- Needed: 1,800 a year, nine in each substation.
- Job: leads 10 kV current from an upright contact to a fuse clip or a cable lug beside it. Six hang under switches; three stand upside down on post insulators.
- Datum: the middle of the contact's end face, which is level and has an M12 thread. The switch's stem is 25 mm across.
- The fuse hangs on the contact's axis. Its clip has a flat, upright back 37 mm to the side, with an M12 bolt 65 mm from the end face.
- The fuse's body is 53 mm thick and begins 81.5 mm from the end face.
- Where there is no fuse, a cable lug with an M12 bolt takes the clip's place, on the side away from the axis.
- On a post insulator the current leaves by a copper palm, 40 mm wide, which lies on the level leg under the same M12 bolt.
- There a sprung earthing fork also grips the upright leg by its edges, between the bend and the clip. Its legs are made for a width of 40 mm.
- Current: 29 A in service, 20 kA for 2 s in a fault.
- Dry indoor air, poles 210 mm apart.

Two flat faces at right angles, and edges 40 mm apart for the earthing fork, are all that this joint needs, so I bend a copper bar once, drill it and tin it. The same piece serves at both ends of a fuse and at the supply cable.

The fault sets the section, not the 29 A. A bar of 40 x 8 mm keeps 26.5 x 8 = 212 mm² beside its hole, and 212 x 143/√2 = 21.4 kA for 2 s. At 6 mm thickness it would carry only 16 kA.

The holes are 13.5 mm for M12. Each lies 20 mm from its end and in the middle of the width, which gives the clip or lug a full seat.

The upright leg's inner face is 37 mm from the contact's axis. It ends 85 mm from the end face, beside the fuse's body, and stays 10.5 mm clear of it. The bend has an inside radius of 8 mm, equal to the thickness.

The part in OpenSCAD (millimetres):

```openscad
// MV terminal.

$fn = 96;

CLEAR_M12 = 13.5;
BAR_W = 40;
MV_BAR_T = 8;
TERMINAL_X = 37;
TERMINAL_DROP = 65;

outer = -TERMINAL_X - MV_BAR_T;


// Points of an arc about a centre, from one angle to another.
function arc(centre, r, from, to, steps = $fn / 4) =
    [for (i = [0:steps]) let (a = from + (to - from) * i / steps) centre + r * [cos(a), sin(a)]];


// Section of sheet of thickness t, folded down at x = corner, with the inside radius r.
module folded(end, corner, bottom, t, r) {
    centre = [corner + r + t, -r - t];
    polygon(concat(
        [[end, 0]],
        arc(centre, r + t, 90, 180),
        [[corner, bottom], [corner + t, bottom]],
        arc(centre, r, 180, 90),
        [[end, -t]]
    ));
}


module hole(d, length = 20) {
    cylinder(d = d, h = length, center = true);
}


difference() {
    rotate([90, 0, 0])
        linear_extrude(BAR_W, center = true)
            folded(20, outer, -TERMINAL_DROP - 20, MV_BAR_T, MV_BAR_T);
    hole(CLEAR_M12);
    translate([outer, 0, -TERMINAL_DROP])
        rotate([0, 90, 0])
            hole(CLEAR_M12);  // takes an M12 cable lug or a fuse clip
}
```
